One base is needed for a small air compressor on top of a mobile robot. With its valves the compressor weighs 1.3 kg, and it shakes as it runs.

Datum: the lid's surface, on your part's centre line, midway between two cross rails. Lengths run from front to rear.
- M5 nuts in the rails lie at ±105 mm, 24 mm to either side, under holes in the 3 mm lid.
- Between the rails the lid has an opening 188 mm long, through which a control box is lifted out. Don't count on the lid for support.
- The compressor stands on four rubber mounts, 15 mm across, with M4 studs 6 mm long. They lie at −55 and +35 mm, 22 mm to either side.

There is room for 44 mm to either side. A hatch that must open begins at −135.5 mm, and the frame ends at +115 mm. Reckon with 2 g bumps and a warm compressor, up to 50 °C at the mounts.

The lid gives no support in the middle, so the bed has to act as a beam between two rails 210 mm apart. I print it in PETG, which stays firm at 50 °C.

The floor is 8 mm thick and 82 mm wide. A 2 g bump puts 26 N at mid-span, or 1.4 N·m, and the floor alone would see under 2 MPa. Shaking matters more, so a rim rises to 20 mm all round. Its long sides are 8 mm thick and stiffen the floor as two ribs.

Inside the rim 66 mm are free, which clears the mounts' 59 mm. The mounts get 5 mm holes for melted-in M4 inserts, so the studs can be undone again. The rail screws pass 5.5 mm holes at the four corners of the floor, where a key reaches them from above.

The bed runs from −135 to +115 mm, from the hatch's edge to the end of the frame. It prints flat on its floor without supports.

The part in CadQuery (millimetres):

```python
"""Compressor bed."""

import cadquery as cq

SIDES = (1, -1)
CLEAR = {2.5: 2.9, 3: 3.4, 4: 4.5, 5: 5.5, 6: 6.6}  # ISO 273 medium


def oblong(x0, x1, y0, y1):
    return [(x0, y0), (x1, y0), (x1, y1), (x0, y1)]


POST_YS = (230, 670)
CRADLE_YS = (460, POST_YS[1])
BED_BOLT_X = 24

MOUNTS = [(s * 22, t * 45) for s in SIDES for t in SIDES]
COMPRESSOR_Y = 555
BED_Y, BED_HALF, BED_T = sum(CRADLE_YS) / 2, (CRADLE_YS[1] - CRADLE_YS[0]) / 2, 8

pocket = (
    cq.Workplane("XY", origin=(0, 0, BED_T))
    .polyline(oblong(-33, 33, -BED_HALF - 10, BED_HALF + 7)).close()
    .extrude(20)
    .edges("|Z").fillet(3)
)

bed = (
    cq.Workplane("XY")
    .polyline(oblong(-41, 41, -BED_HALF - 30, BED_HALF + 10)).close()
    .extrude(20)
    .edges("|Z").fillet(4)
    .cut(pocket)
    .copyWorkplane(cq.Workplane("XY", origin=(0, 0, BED_T)))
    .rarray(2 * BED_BOLT_X, 2 * BED_HALF, 2, 2)
    .hole(CLEAR[5])
    .copyWorkplane(cq.Workplane("XY", origin=(0, COMPRESSOR_Y - BED_Y, BED_T)))
    .pushPoints(MOUNTS)
    .hole(5)
)

result = bed
```
